A vertical ball screw raises an inspection head, and its nut is held still by this bracket on a steel carriage plate. Take the screw's axis as datum, with z = 0 under the nut's flange. The nut's body is 50 mm in diameter and 75 long below the flange; six 9 mm holes lie on a 65 circle, at 45, 90 and 135 degrees from the back on each side, and the flange is cut to 62 mm front to back. The plate's face is 45 mm behind the axis, with four 11 mm holes at x ±46, z −15 and −45. A moving plate passes 45 mm in front, and the foot of the screw's upper bearing, which it carries, 70 mm wide, passes 33 mm in front; guide parts begin 150 mm to each side, and a buffer must be able to strike the nut's lower end. The bracket passes on 8.5 kN, up or down, and 20 kN at the drive's peak. The nut must find the screw's own line before it is tightened. The yearly need is six.

One block of 6061-T6, 120 × 76 × 60 mm, joins nut and plate without a weld to distort it. At six a year nothing else pays.

The bore is 51 mm for a 50 mm nut. Half a millimetre all round, with the clearance in the plate's holes, lets the nut settle on the screw's line, so the screw isn't bent when everything is tightened.

The height is 60 mm, so the nut's end stands 15 mm out below and meets the buffer first. The front stops 31 mm from the axis, level with the flange's flat, and leaves 14 mm to the moving plate but only 2 mm to the bearing's foot, so it can't come further forward.

Six M8 threads, 18 deep, take the nut. Four M10 threads, 22 deep, take the plate's screws: 20 kN at 45 mm adds 9 kN to each screw of the row that is pulled, well under an M10's preload. Both sets are blind and more than two diameters deep, as aluminium threads should be.

Against sliding along the plate the screws alone would fall short. Four M10 screws of class 8.8, at 27 kN each and a friction of 0.15, hold 16 kN: enough for the 8.5 kN, but 4 kN under the peak. So two 8 mm dowels take the peak at x ±46, z −30, in holes reamed through the plate and 20 mm into the block once the nut has settled; at 10 kN each they press on the aluminium with 63 MPa, which it bears easily. The same 10 kN shears each dowel with 200 MPa, so they are of hardened steel. The plate's designer is asked for the two 8 mm holes that match.

The part in CadQuery (millimetres):

```python
"""Nut bracket."""

import math
import cadquery as cq


def grid(xs, ys):
    return [(x, y) for x in xs for y in ys]


def pm(*sizes):
    """Each size to either side."""
    return [side * size for size in sizes for side in (-1, 1)]


def clock(radius, angle):
    """The point at an angle from the top, clockwise."""
    return radius * math.sin(math.radians(angle)), radius * math.cos(math.radians(angle))


PITCH = {3: 0.5, 4: 0.7, 5: 0.8, 6: 1, 8: 1.25, 10: 1.5, 12: 1.75, 16: 2, 20: 2.5}  # ISO 261 coarse threads
LEAD_IN = 0.5
SCREW_BACK = 45
NUT_D = 50
NUT_BOLTS = [clock(32.5, a) for a in pm(45, 90, 135)]
NUT_BRACKET_SCREWS = grid((-45, -15), pm(46))  # (z, x)
NUT_BRACKET_DOWELS = grid([-30], pm(46))  # (z, x)


def sink(face, points, *steps):
    """Round holes of one profile: (diameter, depth) from the mouth down."""
    profile = [(0, 0), *((d / 2, -depth) for d, depth in steps)]
    if steps[-1][0]:
        profile.append((0, -steps[-1][1]))
    hole = cq.Workplane("XZ").polyline(profile).close().revolve(360, (0, 0), (0, 1)).val()
    return face.pushPoints(points).eachpoint(lambda loc: hole.moved(loc), useLocalCoordinates=True)


def point(d):
    """The height of a 118 degree drill point."""
    return d / 2 / math.tan(math.radians(59))


def ream(face, points, d, depth, blind=False):
    """A seat with a lead-in; a blind one ends in its pilot hole."""
    end = [(d - 0.2, depth), (d - 0.2, depth + 1), (0, depth + 1 + point(d - 0.2))] if blind else []
    return sink(face, points, (d + 2 * LEAD_IN, 0), (d, LEAD_IN), (d, depth), *end)


def tap(face, points, m, depth, blind=False):
    """A thread; a blind one is drilled three pitches deeper."""
    core, below = m - PITCH[m], depth + 3 * PITCH[m]
    end = [(core, depth), (core, below), (0, below + point(core))] if blind else []
    return sink(face, points, (m, 0), (m, depth), *end)


top = cq.Workplane("XY")
back = cq.Workplane("ZX", origin=(0, SCREW_BACK, 0))

result = (
    cq.Workplane("XY", origin=(0, -31, -60))
    .box(120, SCREW_BACK + 31, 60, centered=(True, False, False))
    .cut(ream(top, [(0, 0)], NUT_D + 1, 60))  # the nut finds the screw's line before it is tightened
    .cut(tap(top, NUT_BOLTS, 8, 18, blind=True))
    .cut(tap(back, NUT_BRACKET_SCREWS, 10, 22, blind=True))
    .cut(ream(back, NUT_BRACKET_DOWELS, 8, 20, blind=True))  # reamed together with the plate once the nut has settled; they take the drive's peak
)
```
